Rollers and balls in our seat slide must keep their spacing as they travel 65 mm back and forth between two greased rails. One part per slide should do it, 24,000 a year.

From the part's middle, with heights above the lower rail's floor:

- Two rollers, 21 mm across and 16 long, with axes crosswise at x ±88.5, height 10.5.
- Eight 6 mm balls at x ±97.5 and ±105.5, y ±14.2, height 8.
- The upper rail's walls are at y ±9.2 on their inner faces. Its flanges lie under the balls. They reach out to y ±15.5 and down to height 2.6.
- The lower rail's walls are at y ±17.2, with 1.6 mm corners at the floor.
- Bolt heads hang from above to height 18.5.
- A rivet head, 11.2 mm wide and 2.5 high, stands on the floor's middle line, and its centre comes within 14.3 mm of a roller's axis.

It carries no seat load, only the push of the rolling parts.

Only guiding forces act here, and the part slides on steel, so it is injection-moulded acetal.

The only layer wide enough to frame the rollers is under the flanges. A 1.9 mm strip lies there, 0.3 mm below them and 0.4 mm above the floor, with its long lower edges chamfered for the rail's corners. Two windows let the rollers through. Posts beside each window rise 2 mm past the roller's axis, with 0.3 mm of play there, and keep the rollers square.

The balls are above the flanges, so forks climb the 1.7 mm gap outside the flange edges and reach back over them. Each fork holds two balls in 6.4 mm pockets.

The ends are slotted 12.2 mm wide to pass the rivet head. Posts and pockets have draft. The sprue is on the middle of the strip, and its stub stands free inside the upper rail, so no gate mark lies on a sliding edge.

The part in FreeCAD (millimetres):

```python
"""Cage. One strip spaces both rollers of a slide; forks reach round the flanges and hold two balls on each side of each.
Heights count from the underside of the base that carries the lower rail, 4 mm below the top of that rail's floor."""

import FreeCAD as App
import Part
from FreeCAD import Vector
from math import cos, radians, sin, tan

BASE_T = 2
RAIL_T = 2
ROLLER_D = 21
ROLLER_L = 16
BALL_D, BALL_X, RACE_R = 6, (9, 17), 3.05  # outward from each roller; two rounded corners hug each ball at 45 degrees and squeeze it 0.04
UPPER_Y = 11.2
BALL_Y, BALL_Z = UPPER_Y + BALL_D / 2, 12
FLANGE_BEND, FLANGE_L, RACE_Z = radians(75), 2.1, BALL_Z + RACE_R - BALL_D / 2  # the upper rail's flange, and the height where its bend begins
FLANGE_Y = UPPER_Y + RACE_R * (1 - cos(FLANGE_BEND)) + FLANGE_L * sin(FLANGE_BEND)
FLANGE_Z = RACE_Z - (RACE_R + RAIL_T) * sin(FLANGE_BEND) - FLANGE_L * cos(FLANGE_BEND)
LOWER_Y = BALL_Y + BALL_D / 2 + RAIL_T
RIVET_HEAD = 11.2
ROLLER_X = (42, 219)
ROLLER_Z = BASE_T + RAIL_T + ROLLER_D / 2
CAGE_T, CAGE_WINDOW, CAGE_PLAY, CAGE_FINGER, CAGE_FORK = 1.9, ROLLER_D + 0.4, 0.3, (13.6, 3.4), 19
CAGE_TOP, SPRUE_D, SPRUE_DRAFT = ROLLER_Z + 2, 3.5, 1.5

top, ledge = FLANGE_Z - CAGE_PLAY, BALL_Z - BALL_D / 2 + CAGE_PLAY
(tip, high), inner, outer = CAGE_FINGER, FLANGE_Y + CAGE_PLAY, LOWER_Y - RAIL_T - CAGE_PLAY
lean, head, roller, middle = 0.07, ledge + high, (ROLLER_X[1] - ROLLER_X[0]) / 2, sum(BALL_X) / 2


def prism(points, direction):
    """Extrudes the closed polygon through the points."""
    return Part.Face(Part.makePolygon(points + points[:1])).extrude(direction)


def drafted_block(length, width, height, draft):
    """Block centred on the Z axis that stands on the XY plane; a positive draft narrows it upward."""
    x, y, inset = length / 2, width / 2, height * tan(radians(draft))
    wedge = Part.makeWedge(-x, 0, -y, inset - y, inset - x, x, height, y, y - inset, x - inset)
    return wedge.rotated(Vector(0, 0, 0), Vector(1, 0, 0), 90)


horn = [(CAGE_FORK / 2 - lean, head), (CAGE_FORK / 2, ledge), (CAGE_FORK / 2, top)]
sides = prism(
    [Vector(x, 0, z) for x, z in [(-x, z) for x, z in horn[::-1]] + horn],
    Vector(0, LOWER_Y, 0),
)

pockets = []
for x in BALL_X:
    position = Vector(x - middle, BALL_Y, ledge - CAGE_PLAY)
    radius = BALL_D / 2 + 0.2
    seat = Part.makeCone(radius, radius + BALL_D * tan(radians(0.6)), BALL_D)
    seat = seat.rotated(Vector(0, 0, 0), Vector(0, 0, 1), 90)  # keeps the seam inside the slot
    slot = drafted_block(BALL_D - 1, 2 * BALL_D, BALL_D, -0.6)
    pockets += [slot.translated(position), seat.translated(position)]

profile = [(inner, top), (outer, top), (outer - lean, head), (tip + lean, head), (tip, ledge), (inner, ledge)]
fork = prism([Vector(-CAGE_FORK, y, z) for y, z in profile], Vector(2 * CAGE_FORK, 0, 0))
fork = fork.common(sides).cut(pockets)

length = 2 * (roller + middle) + CAGE_FORK
cage = Part.makeBox(length, 2 * outer, CAGE_T, Vector(-length / 2, -outer, top - CAGE_T))
corners = [
    edge
    for edge in cage.Edges
    if edge.BoundBox.ZMax < top - CAGE_T / 2 and edge.BoundBox.YLength < 1
]
cage = cage.makeChamfer(0.8, corners)  # clears the lower rail's corners

windows = []
for x in (-roller, roller):
    width = ROLLER_L + 2 * CAGE_PLAY
    windows.append(Part.makeBox(CAGE_WINDOW, width, CAGE_T, Vector(x - CAGE_WINDOW / 2, -width / 2, top - CAGE_T)))
for x in (-roller - middle, roller + middle):
    for y in (-inner, tip):  # open under the forks
        windows.append(Part.makeBox(CAGE_FORK, inner - tip, CAGE_T, Vector(x - CAGE_FORK / 2, y, top - CAGE_T)))
cage = cage.cut(windows)

forks = []
for x in (-roller - middle, roller + middle):
    forks.append(fork.translated(Vector(x, 0, 0)))
    forks.append(fork.mirror(Vector(0, 0, 0), Vector(0, 1, 0)).translated(Vector(x, 0, 0)))

# posts keep the rollers square
post = drafted_block(CAGE_T, ROLLER_L + 1.5, CAGE_TOP - top, 0.6)
posts = [
    post.translated(Vector(x + side * (CAGE_WINDOW + CAGE_T) / 2, 0, top))
    for x in (-roller, roller)
    for side in (-1, 1)
]

# the sprue's stub stands free inside the upper rail
sprue = Part.makeCone(
    SPRUE_D / 2,
    SPRUE_D / 2 - (CAGE_TOP - top) * tan(radians(SPRUE_DRAFT)),
    CAGE_TOP - top,
    Vector(0, 0, top),
)

# passes the rivets
rivets = [
    Part.makeBox(
        2 * CAGE_FORK,
        RIVET_HEAD + 1,
        2 * CAGE_T,
        Vector(x - CAGE_FORK, -(RIVET_HEAD + 1) / 2, top - CAGE_T),
    )
    for x in (-roller - middle, roller + middle)
]

result = cage.fuse(forks + posts + [sprue]).cut(rivets).removeSplitter()
Part.show(result)
```
